A motor at the back of a robot's forearm drives a hollow shaft by toothed belt. The driven pulley is wanted.

- Belt: HTD 8M, 600 mm long, 20 mm wide.
- Motor pulley: 24 teeth, 162 mm away. Its only flange is on the front side of the belt.
- Shaft: 40 mm diameter, with an 8 × 5 × 18 mm key sunk 3 mm. The space between its two retaining rings is 24 mm.
- The pulley is put on last, from the rear, through a round opening of 130 mm.
- Peak torque on the shaft 29 Nm, both ways; up to 3,750 rpm, with frequent reversals.
- Dry, enclosed room.
- 1,500 a year.

Belt length and centre distance settle the tooth count. With 24 and 44 teeth the belt measures 324 + 272 + 4 = 600 mm, so the pulley has 44 grooves and is 110.7 mm across.

Reversals favour low inertia, so it is 7075-T6 and not steel, at about a third of the weight. The key presses the hub with about 73 MPa at peak, which this alloy bears easily.

The teeth are 22 mm wide for a 20 mm belt. A single flange, 117 mm across and 2 mm thick, makes up the 24 mm between the rings. It goes on the rear side, opposite the motor pulley's flange, so the two keep the belt in between them. It also passes the 130 mm opening. The blank is turned, the grooves are milled and the keyway is broached.

Flange and teeth are one piece, so the grooves can't be milled across the rim: a cutter as wide as their 5.4 mm round bottom leaves a rounding of at least 2.7 mm at the flange, so at most 19.3 mm of full groove remain for a 20 mm belt. Instead, a square-ended 5 mm end mill, parallel to the bore, cuts them from the open front face. It follows each groove's outline and stops level with the flange, which leaves the full 22 mm.

CAD program (FreeCAD, mm):

```python
"""A5 pulley."""

import math
import FreeCAD as App
import Part
from FreeCAD import Vector

KEYS = {40: (8, 5, 3)}  # DIN 6885, the low form on tubes: width, height, depth in the shaft
CHAMFER = 0.5
BELT_PITCH = 8
BELT_LINE = 0.69
TOOTH_W = 22
GROOVE_R, GROOVE_DEPTH, GROOVE_FLANK, GROOVE_TIP = 2.7, 3.5, 9, 0.9  # ISO 13050 H8M
ARM_TEETH = 44
X = Vector(1, 0, 0)
Z = Vector(0, 0, 1)


def polar(r, angle):
    return Vector(r * math.cos(math.radians(angle)), r * math.sin(math.radians(angle)), 0)


def profile(points):
    """A half section (radius, height) to revolve about Z."""
    corners = [Vector(r, 0, z) for r, z in points]
    return Part.Face(Part.makePolygon(corners + corners[:1]))


def keyway_top(d):
    return d / 2 + KEYS[d][1] - KEYS[d][2] + 0.2


def keyway(d, z0, z1):
    width = KEYS[d][0]
    return Part.makeBox(keyway_top(d), width, z1 - z0, Vector(0, -width / 2, z0))


def pulley_d(teeth):
    return round(teeth * BELT_PITCH / math.pi - 2 * BELT_LINE, 2)


def pulley(teeth, bore):
    rim = pulley_d(teeth) / 2
    flange = (round(pulley_d(teeth)) + 6) / 2
    hole = bore / 2
    end = TOOTH_W + 2
    return profile([
        (hole + CHAMFER, 0),
        (rim - CHAMFER, 0),
        (rim, CHAMFER),
        (rim, TOOTH_W),
        (flange - CHAMFER, TOOTH_W),
        (flange, TOOTH_W + CHAMFER),
        (flange, end - CHAMFER),
        (flange - CHAMFER, end),
        (hole + CHAMFER, end),
        (hole, end - CHAMFER),
        (hole, CHAMFER),
    ]).revolve(Vector(0, 0, 0), Z, 360)


def groove_line(teeth):
    """One groove on the +X side: tip radius, flank, root, flank and tip radius."""
    rim = pulley_d(teeth) / 2
    root = Vector(rim - GROOVE_DEPTH + GROOVE_R, 0, 0)
    flank, across = polar(1, GROOVE_FLANK), polar(1, GROOVE_FLANK + 90)
    foot = root + across * (GROOVE_R + GROOVE_TIP)
    tip = foot + flank * (math.sqrt((rim - GROOVE_TIP) ** 2 - foot.dot(across) ** 2) - foot.dot(flank))
    outward = Vector(tip).normalize()
    left = [
        tip + outward * GROOVE_TIP,
        tip + (outward - across).normalize() * GROOVE_TIP,
        tip - across * GROOVE_TIP,
        root + across * GROOVE_R,
    ]
    right = [Vector(p.x, -p.y, 0) for p in left[::-1]]
    line = [
        Part.Arc(left[0], left[1], left[2]),
        Part.LineSegment(left[2], left[3]),
        Part.Arc(left[3], root - X * GROOVE_R, right[0]),
        Part.LineSegment(right[0], right[1]),
        Part.Arc(right[1], right[2], right[3]),
    ]
    return [curve.toShape() for curve in line], left[0], right[3]


def belt_grooves(teeth):
    line, start, end = groove_line(teeth)
    outside = Part.makePolygon([end, end * 1.02, start * 1.02, start])
    groove = Part.Face(Part.Wire(line + outside.Edges)).extrude(Z * TOOTH_W)
    return [groove.rotated(Vector(0, 0, 0), Z, 360 * k / teeth) for k in range(teeth)]  # milled from z = 0 with a 5 mm end mill along Z, square up to the flange


teeth = ARM_TEETH
bore = 40

wheel = pulley(teeth, bore)
wheel = wheel.cut(belt_grooves(teeth)).removeSplitter()
wheel = wheel.cut(keyway(bore, 0, TOOTH_W + 2)).removeSplitter()

result = wheel
Part.show(result)
```
